In a pressure pilot this part passes a spring's force to an 8 mm steel ball, and lets a hand lever take that force off again. Along the axis from the ball's centre, it passes a 4.7 mm hole at 3.6 to 10.5 mm, leaving 9 mm² for air, then an 8.3 mm bore to 21 mm that must stay open to air. The spring (7 mm outside, 1.1 mm wire) bears on it at 14.4 mm, and a 3.4 mm guide hole holds it at 44.4 to 48.7 mm. The lever's 1.5 mm pin crosses at 54.5 mm, in a slot 3.4 mm wide that ends 3.5 mm beyond the pin. The lever pulls with 26 N, and pushes sideways with up to 25 N at 9.4 mm outside the guide, over a 3.6 mm stroke; folded, it can be pushed end-on with 100 N, which the part takes sideways 5.8 mm outside the guide, or up to 8.7 mm with the guide screwed in for 250 psi and the ball lifted; 30,000 a year in damp, oily air.

A thin rod with one collar is a heading job: turned from 7 mm bar, three quarters of the metal would be swarf. The wire is 3.2 mm 420 stainless, hardened against wear from the ball and pin.

The collar is 7 mm across and 1.5 mm thick. It takes 7.2 mm of wire, 2.2 diameters, which can be upset without buckling. It covers the spring's full width and leaves 15.6 mm² in the 8.3 mm bore; the shank leaves 9.3 mm² in the 4.7 mm hole.

The tip has a 2.4 mm conical cup, so it centres itself on the ball. The 1.7 mm eye turns freely on the pin and keeps 0.75 mm of steel on each side. The stem ends 2.4 mm beyond the pin, inside the lever's slot. Sideways, 25 N × 9.4 mm bends the shank to about 73 MPa. The 100 N on the folded lever, × 8.7 mm at worst, bends it to about 270 MPa; hardened 420 yields only above 1000 MPa.

CAD program (CadQuery, mm):

```python
"""Stem. z = 0 is the cupped tip, 3.8 mm from the ball's centre, and z runs toward the lever.

Names ending in _X are places along the pilot's axis, whose zero lies 1.7 mm from the ball's centre, toward the lever.
"""

from math import radians, sqrt, tan
import cadquery as cq

EDGE = 0.3
DRILL_POINT = tan(radians(31))
SEAT_X = -5.1
BALL_D = 8
LOWER_SEAT = 4
SEAT_BAND = 0.3  # each seat is a cone this wide, tangent to the ball and coined with a ball before setting
SET_TOP_X = 47
SET_L = 24.8
SET_HEAD = 4.3
STEM_D, PIVOT_X, STEM_OVER = 3.2, 52.8, 2.4
COLLAR_D, COLLAR_H, STEM_EYE, STEM_CUP = 7, 1.5, 1.7, 2.4  # the cupped tip centres on the ball
PILOT_SPRING = {"wire": 1.1, "outer": 7, "active_coils": 14.5, "free_length": 32.5, "fitted_length": 30}  # 10.8 N for 124 psi, 39 psi a turn
LOWER_CONE_H = SEAT_BAND * LOWER_SEAT / sqrt(BALL_D**2 - LOWER_SEAT**2)
BALL_X = SEAT_X + (sqrt(BALL_D**2 - LOWER_SEAT**2) - LOWER_CONE_H) / 2
SET_X, STEM_X = SET_TOP_X - SET_L, BALL_X + sqrt(BALL_D**2 - STEM_CUP**2) / 2
SET_POCKET_DEPTH = SET_L - SET_HEAD
SPRING_X = SET_X + SET_POCKET_DEPTH - PILOT_SPRING["fitted_length"]
STEM_L, COLLAR_Z = PIVOT_X + STEM_OVER - STEM_X, SPRING_X - COLLAR_H - STEM_X
STEM_CUP_H = STEM_CUP / 2 * DRILL_POINT

collar = cq.Workplane("XY", origin=(0, 0, COLLAR_Z)).circle(COLLAR_D / 2).extrude(COLLAR_H)
cup = cq.Solid.makeCone(STEM_CUP / 2, 0, STEM_CUP_H)
eye = (
    cq.Workplane("YZ", origin=(0, 0, STEM_L - STEM_OVER))
    .circle(STEM_EYE / 2)
    .extrude(STEM_D, both=True)
)

stem = (
    cq.Workplane("XY")
    .circle(STEM_D / 2)
    .extrude(STEM_L)
    .union(collar)
    .edges("%CIRCLE")
    .fillet(EDGE)
    .cut(cup)
    .cut(eye)
)

result = stem
```
